A laboratory positioner, whose clamp takes a 10 mm round rod and grips 20 mm of its length, carries a small hydraulic unit by this rod. From the seat on the unit: a flat aluminium face with an M5 thread, in which 5 mm of a 12 mm stud may be used. The joint is drawn up to 2.5 N m with a spanner, and users move the rod between two such seats. Unit and tools weigh up to 285 g and load the seat with about 0.2 N m. The rod is handled daily in a laboratory, and must not rust or shed a coating in the clamp. The yearly need is 300.

Handling and clamping rule out a coating, so I use bright stainless 303 bar, which already has the 10 mm diameter; it is faced, tapped, given two flats and polished. Strength is no issue: 200 N mm on the rod's weakest section, 8 mm across the flats and tapped M5 (75 mm³), gives 2.7 MPa.

A hand could not draw the joint up to 2.5 N m on a smooth rod, so two flats, 8 mm across, take a spanner over the first 5 mm. With 30 mm of length, 24.5 mm of full round remain for the clamp beyond the flats and the end chamfer.

The M5 thread is 8.3 mm deep, for the 7 mm of stud that stay in the rod. The stud is set there with thread locker, so it comes along when the rod changes seats. The rod's round edge at the seat has a 0.3 mm chamfer, to spare the aluminium. The flats are 1 mm deep and cut this chamfer away on two sides, which would leave two sharp edges, 5 mm long, to scrape the seat as the rod is drawn up. These edges therefore have a 0.3 mm chamfer of their own.

The part in CadQuery (millimetres):

```python
"""Mounting rod."""

import math
import cadquery as cq

PITCH = 0.8  # M5 coarse
DRILL_POINT = 140
EDGE = 0.3
ROD_D = 10
ROD_L = 30
ROD_THREAD, ROD_STUD_L, ROD_STUD_OUT = 5, 12, 5  # the stud is set in the rod with thread locker
ROD_FLATS, ROD_FLATS_L = 8, 5  # for the spanner that draws the rod up to 2.5 N m
DIAL_EDGE = 0.5


def cone_height(d, angle):
    return d / 2 / math.tan(math.radians(angle / 2))


rod = (
    cq.Workplane("XY")
    .circle(ROD_D / 2)
    .extrude(ROD_L)
    .faces("<Z")
    .chamfer(EDGE)
    .faces(">Z")
    .chamfer(DIAL_EDGE)
)

# A blind thread for the stud, with its pilot hole
depth = ROD_STUD_L - ROD_STUD_OUT + 1.6 * PITCH
pilot = ROD_THREAD - PITCH
pilot_depth = depth + 1.6 * PITCH
bore = (
    cq.Workplane("XZ")
    .polyline([
        (0, 0),
        (ROD_THREAD / 2, 0),
        (ROD_THREAD / 2, depth),
        (pilot / 2, depth),
        (pilot / 2, pilot_depth),
        (0, pilot_depth + cone_height(pilot, DRILL_POINT)),
    ])
    .close()
    .revolve(360, (0, 0), (0, 1))
)

# the flats cut the round edge's chamfer away, so their edges at the seat get their own
outside_flat = (
    cq.Workplane("YZ")
    .polyline([
        (ROD_FLATS / 2 - EDGE, 0),
        (ROD_FLATS / 2, EDGE),
        (ROD_FLATS / 2, ROD_FLATS_L),
        (ROD_FLATS, ROD_FLATS_L),
        (ROD_FLATS, 0),
    ])
    .close()
    .extrude(ROD_D, both=True)
)

result = rod.cut(bore).cut(outside_flat).cut(outside_flat.mirror("XZ"))
```
